This lid closes the battery opening in a robot's connector plate and carries the battery board on its inner side, so that board and cells come out with it.

Measured from the opening's centre:
- Opening: 68 x 108 mm, sealed by a flat rubber gasket, 1 mm thick and squeezed to 0.8 mm, that needs even pressure.
- Threads in the plate: M4 at (±42, ±63).
- Board: 62 x 100 mm, with holes at (±27, ±46). It stands on four bought press-in spacers, M3, 12 mm long, with 4.2 mm shanks and bores that run right through.
- On one long side, the lever of a connector begins 48.5 mm from the centre.
- Surroundings: coolant splash and dust, IP54. Fitters open it with hand tools.
- Quantity: 300 a year.

A flat sheet does both jobs. I use 3 mm DC01, which is thick enough to grip the shanks of the spacers.

It is not stiff enough for the solid rubber gasket. Squeezing that by a fifth takes about 1 MPa, which is 26 N on each millimetre of the lid's length, counting both 13 mm sides. Between screws 126 mm apart, this load would bow the lid by 5 x 26 x 126^4 / (384 x 210,000 x 212) = 1.9 mm, so the long sides would not seal in their middle. So I ask the gasket's designer for soft closed-cell foam instead, 3 mm thick, with 6 mm holes for spacer rings of 4.3 x 6 x 2 mm round the screws. Foam needs about 0.05 MPa, and the lid then bows by 0.1 mm, a tenth of the foam's squeeze. The rings hold the lid 2 mm off the plate, so M4 x 8 screws reach 8 - 3 - 2 = 3 mm into its threads, which is enough for so light a load.

The lid is 94 x 138 mm with 5 mm corners. That covers the opening by 13 mm at the sides and 15 mm at the ends, and leaves 1.5 mm to the connector's lever. Four 4.5 mm holes take the screws.

The outline and screw holes are laser cut. The four 4.2 mm holes for the spacers are drilled in a jig instead, because a press fit needs a truer hole than the laser leaves. Tumbling takes off the burrs before powder coating, which protects the steel from coolant. The spacers' holes are plugged for the coating, as it would narrow them by over 0.1 mm. They lie inside the gasket, so the spacers are pressed in with retaining compound round their shanks, and the board's screws are set with thread locker to close the bores.

The model, in CadQuery:

```python
"""Battery hatch."""

import cadquery as cq

SHEET = 3
HATCH_SIZE = (94, 138)
HATCH_PITCH = (84, 126)
BOARD_PITCH = (54, 92)
CLEARANCE = {3: 3.4, 4: 4.5, 5: 5.5, 6: 6.6, 8: 9, 10: 11, 12: 13.5, 16: 17.5}


def corners(x, y):
    return [(x, y), (-x, y), (-x, -y), (x, -y)]


HATCH_SCREWS, BOARD_SCREWS = corners(HATCH_PITCH[0] / 2, HATCH_PITCH[1] / 2), corners(BOARD_PITCH[0] / 2, BOARD_PITCH[1] / 2)

hatch = (
    cq.Workplane("XY")
    .box(*HATCH_SIZE, SHEET, centered=(True, True, False))
    .edges("|Z")
    .fillet(5)
    .faces(">Z")
    .workplane(origin=(0, 0, SHEET))
    .pushPoints(HATCH_SCREWS)
    .hole(CLEARANCE[4])
    .faces(">Z")
    .workplane(origin=(0, 0, SHEET))
    .pushPoints(BOARD_SCREWS)
    .hole(4.2)
)

result = hatch
```
